The weighing pan of a balance hangs from an upturned knife in the beam, and this part joins the two. Datum: the middle of the knife's edge, z up.

The beam is 12 mm wide and reaches from 6.6 mm above the edge to 12.4 mm below. The knife is 3 mm thick, 28.4 mm long, with its back 4.5 mm below the edge; its ends slope by 15°, so that its back is 26 mm long. Two agates, 10 mm wide and 3.5 mm long, lie on the edge with their V down. They reach 3 mm above and 1 mm below it and align themselves. Outside each comes a 0.5 mm plate, outer face 15 mm from the middle. Sheet covers, 19.2 mm wide inside with their top at z = 6, close both sides, each held by an M2 screw at z = -18.5.

Below, a 1.2 mm wire link must hang on the centre line and swivel. Its head is 2.6 mm across, its finished eye 4.8 mm. The load is 6 N, and the whole swings 15° on the knife. 20,000 a year.

Two posts beside the beam, joined by a foot beneath it, suit a zinc die casting. The die's halves form the bearing seats from both sides, and one slide forms the gap and the slot. Since the agates align themselves, their seats can stay as cast, with 0.13 mm of play or more a side.

The gap is 18.6 mm wide at the top, 3.3 mm clear of the beam on each side. It tapers by 1° and closes in only from 21 mm below the edge, well under the beam. The knife's slots are closed 4.9 mm below the edge at the gap, where the knife is 4.5 mm high, so the stirrup can lift only about 0.4 mm and stays on the knife.

The swing sets the width of these slots. At 15° the knife's lower corner stands 1.5 cos 15° + 4.5 sin 15° = 2.61 mm from the centre line. A 5.2 mm slot would narrow to 2.45 mm a side at the gap, and the knife would strike it at about 12.6°, which can pry the agates off the edge. So the slot is 6 mm wide at the outer face and narrows to 2.85 mm a side at the gap, which leaves 0.23 mm a side at 15°.

The link's head rests on a floor at z = -34. A slot of 1.5 x 5.4 mm goes through the 1.5 mm foot: the 4.8 mm eye drops through it edgewise, the 2.6 mm head does not. The head bears on about 1.5 mm², which gives 4 MPa.

The part in FreeCAD (millimetres):

```python
"""Stirrup."""

import FreeCAD as App
import Part
from FreeCAD import Vector
from math import radians, tan

DRAFT = 1.5
FORK_W = 19.4
FORK_HALF = 15
FORK_GAP = 9.3
STIRRUP_TOP = 6
KNIFE_H = 4.5
AGATE_W, AGATE_L, AGATE_UNDER, AGATE_V, AGATE_PLAY, PLATE_T = 10, 3.5, 3, 1, 0.2, 0.5
COVER_UP = 24.5
STIRRUP_H, FOOT_W = 35.5, 9.5
STIRRUP_FLOOR, LINK_SLOT = 34, (1.5, 5.4)  # the slot passes the link's eye, but not its head


def slope(angle):
    return tan(radians(angle))


def both_sides(points):
    """An outline from its half on the +x side."""
    return points + [(-x, y) for x, y in reversed(points)]


def rectangle(width, bottom, top):
    return both_sides([(width / 2, bottom), (width / 2, top)])


def section(points, radii, inset, z):
    """A convex counterclockwise outline, moved in by inset. Its rounds keep their centres."""
    up = Vector(0, 0, 1)
    points = [Vector(x, y, z) for x, y in points]
    count = len(points)
    corners = []
    for i, point in enumerate(points):
        before = up.cross((point - points[i - 1]).normalize())
        after = up.cross((points[(i + 1) % count] - point).normalize())
        inward = (before + after) * (1 / (1 + before.dot(after)))
        if radii[i]:
            centre = point + inward * radii[i]
            radius = radii[i] - inset
            middle = Vector(inward).normalize()
            corners.append([centre - before * radius, centre - middle * radius, centre - after * radius])
        else:
            corners.append([point + inward * inset])
    edges = []
    for i, corner in enumerate(corners):
        if len(corner) == 3:
            edges.append(Part.Arc(*corner).toShape())
        edges.append(Part.LineSegment(corner[-1], corners[(i + 1) % count][0]).toShape())
    return Part.Wire(edges)


def tapered(points, height, taper, radii=None, both=False):
    """A drafted prism up from the XY plane, or up and down from it."""
    radii = radii or [0] * len(points)
    levels = (-height, 0, height) if both else (0, height)
    return Part.makeLoft([section(points, radii, abs(z) * slope(taper), z) for z in levels], True, True)


def upright(shape):
    """Turns y up to z, and z to -y."""
    return shape.rotated(Vector(0, 0, 0), Vector(1, 0, 0), 90)


def prism_along_x(points, half):
    """A prism from an outline in y and z, half to each side."""
    corners = [Vector(-half, y, z) for y, z in points]
    return Part.Face(Part.makePolygon(corners + corners[:1])).extrude(Vector(2 * half, 0, 0))


def bearing_seats(top, reach, way):
    """In both posts: the knife's slot, and the seat of an agate and its friction plate. way is 1 where the V looks up."""
    floor = AGATE_UNDER + (PLATE_T + AGATE_L / 2) * slope(1)
    v_side = AGATE_V + AGATE_PLAY + 0.1
    # the slot clears the knife's lower corner at a swing of 15 degrees
    slot = tapered(rectangle(6, -reach, top + 1), 7, DRAFT)
    bottom, ceiling = sorted((-way * floor, way * v_side))
    seat = tapered(
        rectangle(AGATE_W + 2 * AGATE_PLAY, bottom, ceiling),
        PLATE_T + AGATE_L + AGATE_PLAY,
        1,
    )
    seats = upright(slot.fuse(seat)).translated(Vector(0, FORK_HALF, 0))
    return seats.fuse(seats.rotated(Vector(0, 0, 0), Vector(0, 0, 1), 180))


def stirrup_gap():
    half = [(2.5, -25), (FORK_GAP - 27 * slope(1), -21), (FORK_GAP, STIRRUP_TOP), (FORK_GAP, STIRRUP_TOP + 1)]
    gap = prism_along_x(both_sides(half), FORK_W / 2 + 1)
    # the room of the link's head
    head_room = Part.makeCone(1.5, 2, 10, Vector(0, 0, -STIRRUP_FLOOR))
    width, length = LINK_SLOT
    link_slot = tapered(rectangle(width, -length / 2, length / 2), 12, -1, radii=[0.5] * 4)
    link_slot = link_slot.translated(Vector(0, 0, -STIRRUP_H))
    return gap.fuse(head_room).fuse(link_slot)


def stirrup_casting():
    # the foot and the fork overlap, and meet in a sharp inner corner at z = -28
    foot = both_sides([(FOOT_W / 2 - 0.3, -STIRRUP_H), (FOOT_W / 2 + 0.32, -20)])
    fork = both_sides([(FOOT_W / 2 - 2.2, -30), (7.5, -25.5), (FORK_W / 2, -20), (FORK_W / 2, STIRRUP_TOP)])
    side = both_sides([(4.5, -STIRRUP_H - 1), (4.5, -28.5), (FORK_HALF, -23), (FORK_HALF, 10)])
    return (
        upright(tapered(fork, FORK_HALF, DRAFT, both=True))
        .fuse(upright(tapered(foot, FORK_HALF, DRAFT, radii=[1.5, 0, 0, 1.5], both=True)))
        .common(prism_along_x(side, FORK_W))
        .cut(stirrup_gap())
        .cut(bearing_seats(STIRRUP_TOP, KNIFE_H + 0.6, -1))
    )


cover_hole = Part.makeCylinder(
    1, 2 * FORK_HALF, Vector(0, -FORK_HALF, STIRRUP_TOP - COVER_UP), Vector(0, 1, 0)
)

result = stirrup_casting().cut(cover_hole).removeSplitter()
Part.show(result)
```
